A ground post, 39.95 mm in diameter, carries one end of a press brake's gauge beam and needs an upright guide on the carriage, with its axis 44 mm from the carriage's face. Heights count from the lower of two rows of M8 threads in that face, 50 mm apart, ±33 mm from the axis. The post's lower end travels from −14 to 56 and the beam comes down to 182. Under the post stands its lifting screw, with a 13.95 mm journal that passes out below and a 30 mm collar, 8 mm high, to rest on. An M8 stop screw must enter the post's front groove at 146, and a belt bracket needs two M6 threads in front, ±28 mm, at 25. A sheet pushes with 1 kN up to 331 mm high; we build 400 yearly.

A steel post slides well in greased cast iron, so I bore the guide straight into the body and save a bush. Continuously cast bar needs no pattern; it is squared on the mill and bored on the lathe.

The body is 225 mm high, from −54 to 171, which stays 11 mm below the lowered beam. With the post fully raised, 115 mm is still guided, nearly three diameters. The 1 kN push then gives a peak pressure of about 2.7 N/mm².

A 25 mm floor with a 14 mm hole carries the lifting screw's collar, whose top stays 7 mm under the lowest post.

The width of 92 mm leaves 8.5 mm of iron on both sides of each mounting screw's hole. Those heads sink 17 mm into the front. The wall before the bore is 10 mm thick and takes the M8 stop screw's thread. The M6 threads pass beside the bore, and the front edges have 4 mm chamfers.

CAD program (CadQuery, mm):

```python
"""Post sleeve. Origin on the post's axis, at its underside."""

import cadquery as cq

POST_D = 40
SLEEVE_H = 225
SLEEVE_FLOOR = 25
SLEEVE_BOLTS = [(y, z) for y in (-33, 33) for z in (54, 104)]
POST_STOP_Z = 200
SLEEVE_HALF = 46
SLEEVE_FRONT = -30
SLEEVE_CHAMFER = 4
SLEEVE_JOURNAL = 14
POST_STOP = (8, 20, 5.5, 4)  # ISO 4028: thread, length, the dog's diameter and length
IDLER_BRACKET_SCREWS = [(-28, 79), (28, 79)]
PITCH = {6: 1}
CORE = {6: 5}  # tap drills
CLEAR = {8: 9}
CAP_HEAD = {8: (13, 6)}  # head, key
SUNK = {"Sleeve screw": 17}  # depths of the counterbores

back = 44

part = (
    cq.Workplane("XY", origin=(SLEEVE_FRONT, 0, 0))
    .box(back - SLEEVE_FRONT, 2 * SLEEVE_HALF, SLEEVE_H, centered=(False, True, False))
    .edges("|Z and <X")
    .chamfer(SLEEVE_CHAMFER)
)
part = (
    part.faces(">Z")
    .workplane(origin=(0, 0, 0))
    .cboreHole(SLEEVE_JOURNAL, POST_D, SLEEVE_H - SLEEVE_FLOOR)
)
part = (
    part.faces("<X")
    .workplane(origin=(0, 0, 0))
    .pushPoints([(0, POST_STOP_Z)])
    .hole(POST_STOP[0], -SLEEVE_FRONT)
)
part = (
    part.faces("<X")
    .workplane(origin=(0, 0, 0))
    .pushPoints(SLEEVE_BOLTS)
    .cboreHole(CLEAR[8], CAP_HEAD[8][0] + 1, SUNK["Sleeve screw"])
)

# Blind tapped holes; the core hole runs two pitches on.
for d, depth in [(CORE[6], 14 + 2 * PITCH[6]), (6, 14)]:
    part = (
        part.faces("<X")
        .workplane(origin=(0, 0, 0))
        .pushPoints(IDLER_BRACKET_SCREWS)
        .hole(d, depth)
    )

result = part
```
